In a small quadcopter the battery strap crosses just above the flight controller, and something must keep it off the board's components and give the leads a place to be tied down. The board hangs on four M2 screws 18 mm ahead of, behind and to each side of its centre, whose ends stand 2.5 mm above nylon nuts 4 mm across flats; the roof is 11 mm above those nuts, and the side covers leave 21.9 mm on each side of the centre. It must go on and off by hand without tools, survive crashes and damp, and stop the nuts from working loose, at 2,000 a year.

No tools and no loose nuts: both follow if the tray is pushed onto the screw ends. It is moulded in TPU, which stretches over the threads and doesn't crack in a crash.

Four bosses, 4.4 mm across, have 1.7 mm bores, so they grip the M2 screws by 0.3 mm; a small lead-in starts them. They are 2.5 mm high, flush with the screw ends, and rest on the nuts, which can't back off without lifting the tray.

A deck 1 mm thick joins the bosses at their tops, which leaves 1.5 mm between it and the level of the nuts' upper faces. It is a 29.8 mm square turned 45 degrees to suit the screws, with rounded ears round the bosses. The side ears are cut off at 20.6 mm, which leaves more than 1 mm to the covers.

Two slots of 7.8 by 1.6 mm take ties for the leads. The mould parts at the top face, so it needs no slide.

The model, in CadQuery:

```python
"""Tray. Shields the flight controller from the strap. Its bosses are pushed over the ends of the four screws, and lock the nuts under them."""

import math
import cadquery as cq

PLATE_T = 2.5  # bottom plate, arms, key and upper plate
GUARD_H = 5
Z_ARM = GUARD_H
Z_UPPER = Z_ARM + PLATE_T
Z_DECK = Z_UPPER + PLATE_T
SQUEEZE = 0.3  # interference of TPU and silicone that is pushed in by hand
LEAD_IN = 0.3
M2 = 2
M2_PITCH = 0.4
STACK_SCREW_L = 14
NUT_H = 1.6
GROMMET_FREE_H = 6.6
GROMMET_H = GROMMET_FREE_H - 2 * M2_PITCH  # squeezed by two turns of its nut
WHEELBASE = 135
STACK_PITCH = 25.5
STACK_R = STACK_PITCH / math.sqrt(2)
TRAY_SIDE, TRAY_EAR_R = 29.8, 3.2
TRAY_T, TRAY_HALF, TRAY_BOSS_D = 1, 20.6, 4.4
TIE_SLOT_X, TIE_SLOT_Y, TIE_SLOT_L, TIE_SLOT_W = 4.3, 2.8, 7.8, 1.6
TRAY_WINDOW, TRAY_WINDOW_R = [(5.1, -5.8), (5.1, -8.2), (2.2, -10.2)], 1
Z_GROMMET = Z_DECK + NUT_H
Z_GROMMET_NUT = Z_GROMMET + GROMMET_H
Z_TRAY = Z_GROMMET_NUT + NUT_H
TRAY_H = Z_UPPER + STACK_SCREW_L - Z_TRAY  # flush with the ends of the screws


def both_sides(half):
    """The whole of an outline or hole pattern that is symmetric about Y."""
    return [*half, *[(-x, y) for x, y in reversed(half) if x]]


deck_plane = cq.Workplane("XY", origin=(0, 0, TRAY_H - TRAY_T))

ears = deck_plane.polarArray(STACK_R, 0, 360, 4).circle(TRAY_EAR_R).extrude(TRAY_T)
slots = (
    deck_plane.pushPoints(both_sides([(TIE_SLOT_X, TIE_SLOT_Y)]))
    .slot2D(TIE_SLOT_L, TIE_SLOT_W, 90)
    .extrude(TRAY_T)
)
window = (
    deck_plane.polyline(both_sides(TRAY_WINDOW))
    .close()
    .extrude(TRAY_T)
    .edges("|Z")
    .fillet(TRAY_WINDOW_R)
)
deck = (
    deck_plane.transformed(rotate=(0, 0, 45))
    .rect(TRAY_SIDE, TRAY_SIDE)
    .extrude(TRAY_T)
    .edges("|Z")
    .fillet(TRAY_EAR_R)
    .union(ears)
    .intersect(deck_plane.rect(2 * TRAY_HALF, WHEELBASE).extrude(TRAY_T))
    .cut(slots)
    .cut(window)
)

screws = cq.Workplane("XY").polarArray(STACK_R, 0, 360, 4)
bosses = screws.circle(TRAY_BOSS_D / 2).extrude(TRAY_H)
bores = screws.circle((M2 - SQUEEZE) / 2).extrude(TRAY_H)

result = (
    deck.union(bosses)
    .cut(bores)
    .faces("<Z")
    .edges(cq.selectors.RadiusNthSelector(0))
    .chamfer(LEAD_IN)
)
```
